A driverless chassis for 200 kg stands on two lower lengthwise members, 400 a year, centred at x = ±90 from the vehicle's middle. Their tops, 168 above the floor, carry welded crossbars 30 wide at y = ±279 and ±702 and mounting plates between them, one of which ends at y = -410. Suspension brackets 30 high are welded to the outboard faces at y = ±376 and ±524, and each pushes sideways with up to 600 N. M6 screws hold an electrics tray from above at y = ±172 and a belly pan from below at y = ±120, and brake hoses run along the inboard face. Between the inner crossbars each member bends under 54 N m. It works outdoors.

The brackets are 30 high and the crossbars 30 wide, so a 30 mm square tube gives every weld a flat face. I saw it from 6061 with a 3 mm wall, 1,434 long, which ends flush with the outer crossbars.

At a tray screw the bending of 54 N m meets a section weakened by a 9 mm hole, with a modulus of about 2,120 mm³: 25 MPa. A bracket's 600 N, between supports at y = -410 and -702, adds 42 N m sideways elsewhere, or 16 MPa. Both are low even for welded 6061.

A 3 mm wall holds only three turns of M6, so the holes are 9 mm for rivet nuts, two above and two below. Six 6.5 mm holes in the inboard face take push-in clips for the hoses. A 4 mm vent sits in the underside at mid-length. The tube is coated with the finished frame.

CAD program (build123d, mm):

```python
"""Main rail, drawn about its own middle: x runs along the vehicle's y, z is up and +Y is the inboard side."""

import math
from collections import namedtuple
from build123d import *

RIVET_NUT_HOLE = 9
CLIP_HOLE = 6.5
TUBE = 30
TUBE_WALL = 3
VENT = 4
END_Y = 694
POST_Y = END_Y + 8  # corner posts and low crossbars stand clear of the tyres at full lock
HOSE_CLIP_Y = (90, 270, 450)
H = TUBE / 2
PAN_SCREW_Y = 120
TRAY_SCREW_Y = 172
X, Y, Z = Vector(1, 0, 0), Vector(0, 1, 0), Vector(0, 0, 1)
BOTH = (-1, 1)


def outline(*points):
    """A sketch through (u, v) corners; a third number rounds that corner."""
    corners = []
    for before, here, after in zip(points[-1:] + points, points, points[1:] + points[:1]):
        p = Vector(here[:2])
        if len(here) > 2 and here[2]:
            a, b = (Vector(before[:2]) - p).normalized(), (Vector(after[:2]) - p).normalized()
            half = math.radians(a.get_angle(b)) / 2
            reach, rise = here[2] / math.tan(half), here[2] / math.sin(half) - here[2]
            corners.append((p + a * reach, p + (a + b).normalized() * rise, p + b * reach))
        else:
            corners.append((p,))
    edges = []
    for corner, following in zip(corners, corners[1:] + corners[:1]):
        if len(corner) == 3:
            edges.append(Edge.make_three_point_arc(*corner))
        if (following[0] - corner[-1]).length > 1e-6:
            edges.append(Edge.make_line(corner[-1], following[0]))
    face = Face(Wire(edges))
    return face if face.normal_at().Z > 0 else -face


def half_section(*points):
    """The (radius, z) section of a round piece."""
    return Plane.XZ * outline(*points)


def drill(d, depth, way, *points, tip=False):
    """Holes from each point along a way; with a tip they end in the drill's point."""
    shape = Solid.revolve(half_section((0, 0), (d / 2, 0), (d / 2, depth), (0, depth + 0.3 * d * tip)), 360, Axis.Z)
    add([Plane(p, z_dir=way) * shape for p in points], mode=Mode.SUBTRACT)


def square_tube(size, wall):
    return Face.make_rect(size, size).cut(Face.make_rect(size - 2 * wall, size - 2 * wall)).face()


Tube = namedtuple("Tube", "length up down clips", defaults=[()])


def either(*sizes):
    return [s * size for size in sizes for s in BOTH]


MAIN_RAIL = Tube(2 * POST_Y + TUBE, either(TRAY_SCREW_Y), either(PAN_SCREW_Y), [(x, Y) for x in either(*HOSE_CLIP_Y)])
tube = MAIN_RAIL

with BuildPart() as part:
    extrude(Plane.YZ * square_tube(TUBE, TUBE_WALL), tube.length / 2, both=True)
    for way, places in ((Z, tube.up), (-Z, tube.down)):
        if places:
            drill(RIVET_NUT_HOLE, TUBE_WALL, -way, *(X * x + way * H for x in places))
    for x, way in tube.clips:
        drill(CLIP_HOLE, TUBE_WALL, -way, X * x + way * H)
    drill(VENT, TUBE_WALL, Z, (0, 0, -H))

result = part.part
```
